On a small humanoid's left shoulder, a servo swings the whole arm with up to 6.4 N m, and this part holds that servo in the trunk. From the torso datum (x left, y back, z up, mm) the horn's face is centred at (110, -20, 301) and its axis rises outward by 30 degrees; the case, 33.5 thick, 58.5 long and 44 deep, starts 2.6 behind that face, reaches 13.75 ahead of the axis and 44.75 behind it, and has M2.5 threads in its upper and lower sides, 4 and 36 behind the axis and 24 apart. The part fills the space between a ledge at z 259 and a deck at z 310, outward from x 63.5. The trunk's side there is open from y -55 to 39, for the servo's back and its leads, and the deck ends at x 94 with a notch for the case's top edge; vertical M4 lifting bolts pass at (70, -39) and (70, 30), a marker bracket's M3 screw enters the front at (88, -52, 274) on a face turned outward by 23 degrees, and three are needed a year.

A tilted pocket inside a block with a curved outer side suits sintering, so this is PA12. The block fills the full 51 mm between ledge and deck, and the two lifting bolts that pass through also clamp it. They run just ahead of and behind the servo, with about 2.6 mm of nylon between.

Peak torque puts 6.4 / 0.032 = 200 N on the servo's screw rows. I therefore hold the case on both sides: four screws below through a 4 mm wall, and two above through 3.5 mm. Pockets behind the walls take steel strips, so that small screw heads don't sink into nylon.

The pocket is 0.5 mm wide of the case on the upper side. Two shims fill that, so print error doesn't squeeze the servo. Beside the case the block ends 10 mm behind the horn's face; below it a lip runs on to 7.5 mm and supports the case.

The model, in CadQuery:

```python
"""Shoulder mount left."""

from math import cos, radians, sin, tan
import cadquery as cq

SHOULDER, SHOULDER_RISE = (110, -20, 301), 30
CLEAR = {2.5: 2.9, 3: 3.4, 4: 4.5}
HEAD_ROOM = {2.5: 5.2, 3: 6.4, 4: 8}
INSERT_LENGTH = {2.5: 4, 3: 5, 4: 8}
SEAT = 4  # wall under the head of each screw in a drive or servo
SEAM, PRINTED_PLAY = 0.5, 0.4
SERVO_WIDTH, SERVO_LENGTH, SERVO_DEPTH, SERVO_NOSE = 33.5, 58.5, 44, 13.75
HORN_PROUD = 2.6
SERVO_SPAN = SERVO_DEPTH + 2 * HORN_PROUD
SHIM = (7, 32, 0.5)  # fills a printed slot beside a servo; picked from 0.2 to 0.8
STRAP, ROOF_STRAP = (7, 32, 2), (7, 40, 2)  # steel under the heads of each two screws that hold a servo to nylon
SERVO_TAIL = SERVO_LENGTH - SERVO_NOSE
SERVO_ROWS = (-4, -36)
SERVO_GAUGE = 24
BACK_Y = 44
LEDGE_Z = 259
DECK_Z = 310
TORSO_HALF = 113  # half width at the ledge
BACK_BEVEL = 24
TOWER_HALF = 63.5
DECK_SCREWS = [(70, -39), (70, 30)]
MOUNT_FACE, MOUNT_LIP = -10, -7.5  # the shoulder mount ends this far behind the horn: beside the servo, and under it
FACET_FROM, FACET_ANGLE, FACET_THICK = (65, -66), 23, 4

rise, facet = radians(SHOULDER_RISE), radians(FACET_ANGLE)

# The servo's place: x across its case, y towards its nose, z out along the horn
SHOULDER_SERVO = cq.Location(
    cq.Plane(origin=SHOULDER, xDir=(-sin(rise), 0, cos(rise)), normal=(cos(rise), 0, sin(rise)))
)


def facet_y(x):
    """The y of the mount's front face at x."""
    return FACET_FROM[1] + (x - FACET_FROM[0]) * tan(facet) + FACET_THICK / cos(facet)


def servo_room(play=0.4, beyond=0, free=0):
    """Room for a servo's case. It bears on its lower side; free: the play on the upper side, which shims fill."""
    return (
        cq.Workplane("XY", origin=(free / 2, (SERVO_NOSE - SERVO_TAIL) / 2, -HORN_PROUD - SERVO_DEPTH / 2))
        .box(SERVO_WIDTH + free, SERVO_LENGTH + 2 * play, SERVO_DEPTH + 2 * (play + beyond))
    )


def make_shoulder_mount_left():
    """Holds the shoulder pitch servo between the ledge and the deck."""
    half, inner = TORSO_HALF - SEAM, TOWER_HALF + SEAM
    height = DECK_Z - LEDGE_Z
    middle = (LEDGE_Z + DECK_Z) / 2

    # Flank and bevelled back of the torso, cut off at the facet and the tower
    mount = (
        cq.Workplane("XY", origin=(0, 0, LEDGE_Z))
        .polyline([
            (inner, facet_y(inner)),
            (half, facet_y(half)),
            (half, BACK_Y - BACK_BEVEL),
            (half - BACK_BEVEL, BACK_Y),
            (inner, BACK_Y),
        ])
        .close()
        .extrude(height)
        .edges(cq.selectors.NearestToPointSelector((half, BACK_Y - BACK_BEVEL, middle)))
        .fillet(30)
        .edges(cq.selectors.NearestToPointSelector((half - BACK_BEVEL, BACK_Y, middle)))
        .fillet(14)
    )

    # Room in front of the mount, under the servo and beside it
    lip_room = cq.Workplane("XY", origin=(0, 0, MOUNT_LIP)).rect(120, 180).extrude(60 - MOUNT_LIP)
    face_room = (
        cq.Workplane("XY", origin=(0, 0, MOUNT_FACE))
        .polyline([
            (-60, -90), (60, -90), (60, 90), (-60, 90),
            (-60, SERVO_NOSE), (0, SERVO_NOSE), (0, -SERVO_TAIL), (-60, -SERVO_TAIL),
        ])
        .close()
        .extrude(-MOUNT_FACE)
    )

    # The servo is screwed on both sides: below through two straps that slide in from the end, above through the shims and a third strap
    side, seat = SERVO_WIDTH / 2, SERVO_WIDTH / 2 + SEAT
    inner_row, outer_row = [
        [(y, -SERVO_SPAN / 2 + k * SERVO_GAUGE / 2) for y in SERVO_ROWS] for k in (-1, 1)
    ]
    lower_screws = (
        cq.Workplane("YZ", origin=(-side + SEAM, 0, 0))
        .pushPoints(inner_row + outer_row)
        .circle(CLEAR[2.5] / 2)
        .extrude(-(SEAT + 2 * SEAM))
    )
    lower_heads = (
        cq.Workplane("YZ", origin=(-seat, 0, 0))
        .pushPoints(inner_row + outer_row)
        .circle(HEAD_ROOM[2.5] / 2)
        .extrude(-30)
    )
    lower_straps = (
        cq.Workplane("YZ", origin=(-seat, 0, 0))
        .pushPoints([(y, -SERVO_SPAN / 2 + 3) for y in SERVO_ROWS])
        .rect(STRAP[0] + PRINTED_PLAY, STRAP[1] + 6 + PRINTED_PLAY)
        .extrude(-(STRAP[2] + PRINTED_PLAY))
        .edges("|X")
        .fillet(1)
    )
    upper_screws = (
        cq.Workplane("YZ", origin=(side - SEAM, 0, 0))
        .pushPoints(inner_row)
        .circle(CLEAR[2.5] / 2)
        .extrude(SEAT + 2 * SEAM)
    )
    roof_strap = (
        cq.Workplane("YZ", origin=(seat, 0, 0))
        .center(sum(SERVO_ROWS) / 2, -(SERVO_SPAN + SERVO_GAUGE) / 2 - 2)
        .rect(ROOF_STRAP[1] + PRINTED_PLAY, ROOF_STRAP[0] + 4 + PRINTED_PLAY)
        .extrude(20)
        .edges("|X")
        .fillet(1)
    )
    for room in (
        lip_room,
        face_room,
        servo_room(beyond=20, free=SHIM[2]),
        lower_screws,
        lower_heads,
        lower_straps,
        upper_screws,
        roof_strap,
    ):
        mount = mount.cut(room.val().moved(SHOULDER_SERVO))

    # Bevel along the foot of the tower
    bevel = (
        cq.Workplane("XZ", origin=(0, -45, 0))
        .polyline([(inner, LEDGE_Z), (91, LEDGE_Z), (inner, 286)])
        .close()
        .extrude(25)
    )

    deck_holes = (
        cq.Workplane("XY", origin=(0, 0, LEDGE_Z - SEAM))
        .pushPoints(DECK_SCREWS)
        .circle(CLEAR[4] / 2)
        .extrude(height + 2 * SEAM)
    )

    # Insert for the facet's screw
    x = FACET_FROM[0] + 27 * cos(facet) - FACET_THICK * sin(facet)
    facet_hole = (
        cq.Workplane(cq.Plane(origin=(x, facet_y(x), 274), xDir=(0, 0, 1), normal=(-sin(facet), cos(facet), 0)))
        .circle((3 + 1) / 2)
        .extrude(INSERT_LENGTH[3] + 2)
    )
    return mount.cut(bevel).cut(deck_holes).cut(facet_hole)


result = make_shoulder_mount_left()
```
